Two circuit boards and a fuse holder need a base inside a mapping robot's clear acrylic box. The box's floor must not be pierced. From the middle of the floor, with x right and y forward:

- Logic board: four spacers at x ±31, y -5 and 37.
- Driver board: four spacers at x ±27.5, y -74.5 and -25.5.
- Fuse holder: one M3 screw at x -7, y 81.
- The spacers have M3 studs 6 long, and the fuse screw also reaches 6 below the holder.
- The end walls are 178 apart, of sheet that varies by 0.4 in thickness.
- A battery pack starts at x 38.5; on the left, the motors' tags reach in to x -81.
- The boards are unscrewed often. The build is a single robot.

The floor may not be pierced, so the threads need a piece of their own, thicker than a 6 mm stud. I take 8 mm acrylic, which cements flat to the floor. Nine holes are tapped M3 right through. The studs end 2 mm above the floor.

The strip is 76 wide. That leaves 7 mm from the outermost hole centres to the edge, and half a millimetre to the battery. It is 176 long, 2 mm less than the gap between the end walls, so a thick sheet cannot jam it while the cement is wet.

The outline is milled, then the holes are drilled and tapped, all in one plate. The boards' spacing therefore does not depend on how the strip is placed in the box.

The model, in CadQuery:

```python
"""Carrier strip."""

import cadquery as cq

SHEET = 5
BOX_L = 188
INNER_L = BOX_L - 2 * SHEET
STRIP_W = 76
STRIP_T, STRIP_THREAD = 8, 3
LOGIC_Y = 16
LOGIC_HOLES = (62, 42)
DRIVER_Y = -50
DRIVER_HOLES = (55, 49)
BOARD_SCREWS = [(i * w / 2, y + k * l / 2) for y, (w, l) in ((LOGIC_Y, LOGIC_HOLES), (DRIVER_Y, DRIVER_HOLES)) for i in (-1, 1) for k in (-1, 1)]
FUSE_X = -7
FUSE_Y = 81
STRIP_HOLES = [*BOARD_SCREWS, (FUSE_X, FUSE_Y)]
STRIP_L = INNER_L - 2  # cast sheet varies by 0.4 in thickness

result = (
    cq.Workplane("XY")
    .rect(STRIP_W, STRIP_L)
    .extrude(STRIP_T)
    .faces(">Z")
    .workplane(origin=(0, 0, STRIP_T))
    .pushPoints(STRIP_HOLES)
    .hole(STRIP_THREAD)  # tapped M3
)
```
